Design the bed of a camera quick release. Origin: in the bed's top face, on the dovetail's centre line; x to the fixed jaw, y to the back.

- On top slides a 38 mm dovetail plate. Two screw heads under it, 4.5 wide and 2.5 high, rest at y = −19 and 22, and must stop it after 12 back and 8 forward. Plates without them must also seat.
- A fixed jaw takes M3 screws at x = 25, y = −25 and 5.
- A moving jaw closes to x = −21 and opens 6. It rides on 5 mm pins at y = 6 ± 12.5, 6 below the top, 13 deep when shut. Between them are an M6 stud at y = 6, 11 deep, and two 4 mm springs at 6 ± 6.5, 9 deep.
- Below is a 9 mm platform with a slot at x = −13, from y = −62 to 20. Two M5x20 screws with 1 mm washers hold the bed, which must slide 32 each way.
- Include a bubble level, 14 × 6.5.

The 6 kg camera turns right over. 150 a year.

I mill this from 6061, 72 × 57 × 11 mm. The thickness follows from the M5 screws: 20 less washer and platform leaves 10 mm of thread, ending 1 mm below the bed.

The slot is centred at y = −21. Two screws 12 mm apart, at −27 and −15, use its 82 mm for 32.5 of travel each way. They sit near the front edge, so a lens pointing straight down loads them hardest: 59 N at about 75 mm height pulls the rear one with some 240 N, which M5 bears easily.

The bed is flat, so any 38 mm plate seats. The stop heads run in two lanes, 12 wide and 2.8 deep, open at the ends, and their inner ends are the stops.

Everything for the moving jaw is drilled from one end in one set-up. The pin holes are 14.5 deep, so 7 mm of pin still guides the jaw when it is open. The level sits outside the fixed jaw, 1 mm proud. A pocket from below lightens that side.

The part in build123d (millimetres):

```python
"""Release base. z = 0 is its underside, 11 mm below the brief's origin; x and y are the brief's."""

import math
from build123d import *

PITCH = {2: 0.4, 2.5: 0.45, 3: 0.5, 4: 0.7, 5: 0.8, 6: 1, 8: 1.25}
TAP_DRILL = {2: 1.6, 2.5: 2.05, 3: 2.5, 4: 3.3, 5: 4.2, 6: 5, 8: 6.8}
CAP_HEAD = {2: (3.8, 1.5), 2.5: (4.5, 2), 4: (7, 3), 5: (8.5, 4), 8: (13, 6)}  # diameter, key
POINT = 140  # drill point
EDGE = 0.5
LOOSE = 0.2
SLIP = 0.05
ROD_Z = 410  # height of the level rods
REACH = 168  # pan axis to the upright rods
DROP = 254  # level rods to the tilt axis
TILT_Z = ROD_Z - DROP
CLAMP_TOP = 16.5
PLATE_T = 8
TILT_BEARING = 15, 32, 9  # 6002-2RS
TILT_BEARING_SPAN = 28
TILT_STACK = TILT_BEARING_SPAN + TILT_BEARING[2]
ARM_RING_T = 3.5
TILT_PLATE_X = REACH + CLAMP_TOP
TILT_FACE_X = TILT_PLATE_X + PLATE_T
TILT_SEAT_X = TILT_FACE_X - TILT_STACK
ARM_T = 10
ARM_X = TILT_SEAT_X - ARM_RING_T - ARM_T
KNOB_DROP = 136  # tilt axis to the knob
SLIDER_T = 12
SLIDER_LOW = 9
SLIDER_H = 75
SHELF_LIP = 3
STUD_OFF = 51
SLIDER_X = ARM_X - SLIDER_T
KNOB_Z = TILT_Z - KNOB_DROP
SHELF_Y = SLIDER_H - SLIDER_LOW + SHELF_LIP  # knob to the bracket's top
DECK_SLOTS = (-64, -46)
POCKET_R = 5.5
CAMERA_X, CAMERA_Y = 28, 8  # the camera screw, from the pan axis
BASE_X, BASE_Y, BASE_T, BASE_R = (-20, 52), (-32, 25), 11, 3
BASE_SCREWS_Y = -27, -15  # near the front, so that the base slides as far back as forward in the platform's slot
BASE_POCKET_X, BASE_POCKET_Y, BASE_POCKET_DEEP = (30, 48), (-28, 4), 7.5
GROOVES_X, GROOVE_Y, GROOVE_W, GROOVE_DEEP = (34, 42.5, 48), (-21, -1), 2.5, 1.5
NICKS_Y, NICK_DEEP = ((-31, -19), (0, 11)), 1  # along the base's right edge
LEVEL_AT = (43, 16)
LEVEL_SEAT = 14.1
LEVEL_DEEP = 5.5
STOPS_Y = (-27, 14)
LANE_W, LANE_DEEP, LANE_R = 12, 2.8, 3  # their heads run in open lanes, and the bed is flat for any plate
BALANCE = -8, 12
JAW_SCREWS_X = 25
JAW_SCREWS_Y = (-25, 5)
JAW_THREAD = 5
GRIP_Y = 6
GRIP_AXIS = 6
GRIP_PINS = 25
GRIP_PIN = 5
GRIP_PIN_HOLE = 14.5
GRIP_THREAD = 12.5
SPRINGS = 13
SPRING_D = 4
SPRING_HOLE = 9
DECK_AT = SLIDER_X - STUD_OFF, 0, KNOB_Z + SHELF_Y
DOWN = Align.CENTER, Align.CENTER, Align.MAX


def at(origin, z=(0, 0, 1), x=None):
    """A place whose z points out of the face that it lies on."""
    return Location(Plane(origin, x_dir=x, z_dir=z))


def pilot_depth(d, thread):
    return thread + 2 * PITCH[d]


def point_length(d):
    return d / 2 / math.tan(math.radians(POINT / 2))


def drill(places, d, depth, point=False):
    with Locations(*places):
        Cylinder(d / 2, depth, align=DOWN, mode=Mode.SUBTRACT)
        if point:
            with Locations((0, 0, -depth)):
                Cone(0, d / 2, point_length(d), align=DOWN, mode=Mode.SUBTRACT)


def tap(places, d, thread):
    """A blind tapped hole over its tapping drill."""
    drill(places, d, thread)
    drill(places, TAP_DRILL[d], pilot_depth(d, thread), point=True)


def rounded(corners, plane=Plane.XY):
    """An outline through (x, y[, radius]) corners."""
    with BuildSketch(plane) as outline:
        with BuildLine():
            Polyline(*[corner[:2] for corner in corners], close=True)
        make_face()
        for x, y, *radius in corners:
            if radius:
                fillet(outline.vertices().sort_by_distance((x, y, 0))[0], radius[0])
    face = outline.sketch.face()
    return face if face.normal_at().dot(plane.z_dir) > 0 else -face


def rectangle(xs, ys, radius, plane=Plane.XY):
    return rounded([(xs[i], ys[j], radius) for i, j in ((0, 0), (1, 0), (1, 1), (0, 1))], plane)


def slot(start, end, width, plane=Plane.XY):
    """A round-ended slot between two centres."""
    middle = (Vector(start) + Vector(end)) / 2
    with BuildSketch(plane) as outline:
        SlotCenterPoint(middle, end, width)
    return outline.sketch.face()


def both(size):
    return -size / 2, size / 2


def break_edges(builder, axis=Axis.Z, ends=(0, -1)):
    """Chamfers the outer edges of the lowest and the highest face."""
    levels = builder.faces().filter_by(axis).group_by(axis)
    chamfer([edge for end in ends for face in levels[end] for edge in face.outer_wire().edges()], EDGE)


BASE_SCREW_X = DECK_AT[0] + DECK_SLOTS[0] - CAMERA_X
BASE_TAPS = [at((BASE_SCREW_X, y, BASE_T)) for y in BASE_SCREWS_Y]
BASE_JAW_TAPS = [at((JAW_SCREWS_X, y, BASE_T)) for y in JAW_SCREWS_Y]
BASE_LEVEL = [at((*LEVEL_AT, BASE_T))]
BASE_GRIP_TAP, BASE_SPRINGS, BASE_GRIP_PINS = (
    [at((BASE_X[0], GRIP_Y + y, BASE_T - GRIP_AXIS), (-1, 0, 0)) for y in ys] for ys in ((0,), both(SPRINGS), both(GRIP_PINS)))


def base_outline():
    return rectangle(BASE_X, BASE_Y, BASE_R)


def base_grooves():
    return [slot((x, GROOVE_Y[0]), (x, GROOVE_Y[1]), GROOVE_W, Plane.XY.offset(BASE_T)) for x in GROOVES_X]


def base_nicks():
    return [slot((BASE_X[1], start), (BASE_X[1], end), GROOVE_W, Plane.XY.offset(BASE_T)) for start, end in NICKS_Y]


def base_lanes():
    """Their inner ends stop the heads of the plate's stop screws."""
    head, (front, rear) = CAP_HEAD[2.5][0], (CAMERA_Y + y for y in STOPS_Y)
    lanes = (BASE_Y[0] - LANE_R - 1, front + BALANCE[1] + head / 2), (rear + BALANCE[0] - head / 2, BASE_Y[1] + LANE_R + 1)
    return [rectangle(both(LANE_W), ys, LANE_R, Plane.XY.offset(BASE_T)) for ys in lanes]


def base_pocket():
    return rectangle(BASE_POCKET_X, BASE_POCKET_Y, POCKET_R)


with BuildPart() as base:
    extrude(base_outline(), amount=BASE_T)
    break_edges(base)
    extrude(base_grooves(), amount=-GROOVE_DEEP, mode=Mode.SUBTRACT)
    extrude(base_nicks(), amount=-NICK_DEEP, mode=Mode.SUBTRACT)
    extrude(base_lanes(), amount=-LANE_DEEP, mode=Mode.SUBTRACT)
    extrude(base_pocket(), amount=BASE_POCKET_DEEP, mode=Mode.SUBTRACT)
    drill(BASE_LEVEL, LEVEL_SEAT, LEVEL_DEEP)
    drill(BASE_TAPS, 5, BASE_T)
    tap(BASE_JAW_TAPS, 3, JAW_THREAD)
    tap(BASE_GRIP_TAP, 6, GRIP_THREAD)
    drill(BASE_SPRINGS, SPRING_D + LOOSE, SPRING_HOLE)
    drill(BASE_GRIP_PINS, GRIP_PIN + SLIP, GRIP_PIN_HOLE, point=True)

result = base.part
```
